We need 800,000 small shafts a year, four for each toy quadcopter. The shaft joins a plastic crown gear to a propeller hub and runs in two plain bronze bushes, outdoors and without seals.

Heights are along the shaft's axis, from the arm's lower edge:
- lower bush, z 0.86 to 3.86, bore 1.55 mm, flange uppermost
- gear hub, z 4.6 to 9.3, bore 1.56 mm
- upper bush, z 9.36 to 12.36, bore 1.55 mm
- propeller hub, from z = 12.7 up to the floor of its bore at 16.6, bore 1.36 mm

Gear, upper bush and hub go on from above, in that order. The hub is pressed on while an anvil backs the lower end. At rest the rotor's weight must land on the lower bush; in flight the gear bears on the upper one. Lift is 0.4 N, torque 5.2 mN m at most, speed 8,000 rpm.

Everything above the lower bush is threaded on from the top, so the diameters step down that way: 1.6 mm under the gear, 1.5 mm in the upper bush, 1.4 mm in the hub. Each piece then passes the seats above its own without scraping them.

A collar of 2.8 mm, 0.7 mm high, fills the gap between lower bush and gear. It lands on the bush at rest and backs the gear while that is pressed on. With the gear's upper face it leaves 0.1 mm of end play.

At this number the shaft is cold headed from 304 stainless wire, which upsets the collar without turning away metal. Gear and hub seats are knurled to carry torque in plastic, and the journals are ground last. The thinnest section sees 16 x 5.2 / (π x 1.4³) = 10 MPa in torsion. The foot is flat with a small chamfer, for the anvil.

The part in build123d (millimetres):

```python
"""Rotor shaft."""

from build123d import *

ON = "on a curve"
CROWN_HUB_Z = (4.6, 9.3)
SHAFT_D, SHAFT_Z, COLLAR_D, COLLAR_H, SHAFT_TIP_D = 1.5, (0.7, 16.6), 2.8, 0.7, 1.4
GEAR_SEAT_D, GEAR_SEAT_TOP = 1.6, 8.9
HUB_Z = 12.7


def outline(points, plane=Plane.XY):
    """A sketch through corners and curve points."""
    start = next(k for k, p in enumerate(points) if ON not in p)
    points = points[start:] + points[:start + 1]
    with BuildSketch(plane) as sketch:
        with BuildLine():
            run = [points[0]]
            for p in points[1:]:
                run.append(p[:2])
                if ON not in p:
                    {2: Line, 3: ThreePointArc}.get(len(run), Spline)(*run)
                    run = [p]
        make_face()
    return sketch.sketch


def shaft_profile(journal=SHAFT_D):
    """(radius, z) from the foot to the tip: ground journals, a collar, and knurled seats for the gear and, at the thinner end, the hub."""
    r, collar, knurl, tip, edge, seat = journal / 2, COLLAR_D / 2, GEAR_SEAT_D / 2, SHAFT_TIP_D / 2, 0.15, CROWN_HUB_Z[0]
    low, high = SHAFT_Z
    return [(0, low), (SHAFT_D / 2 - edge, low), (r, low + edge), (r, seat - COLLAR_H), (collar, seat - COLLAR_H), (collar, seat), (knurl, seat), (knurl, GEAR_SEAT_TOP), (r, GEAR_SEAT_TOP + edge),
            (r, HUB_Z - 0.2), (tip, HUB_Z), (tip, high - edge), (tip - edge, high), (0, high)]


with BuildPart() as shaft:
    revolve(outline(shaft_profile(), Plane.XZ), Axis.Z)

result = shaft.part
```
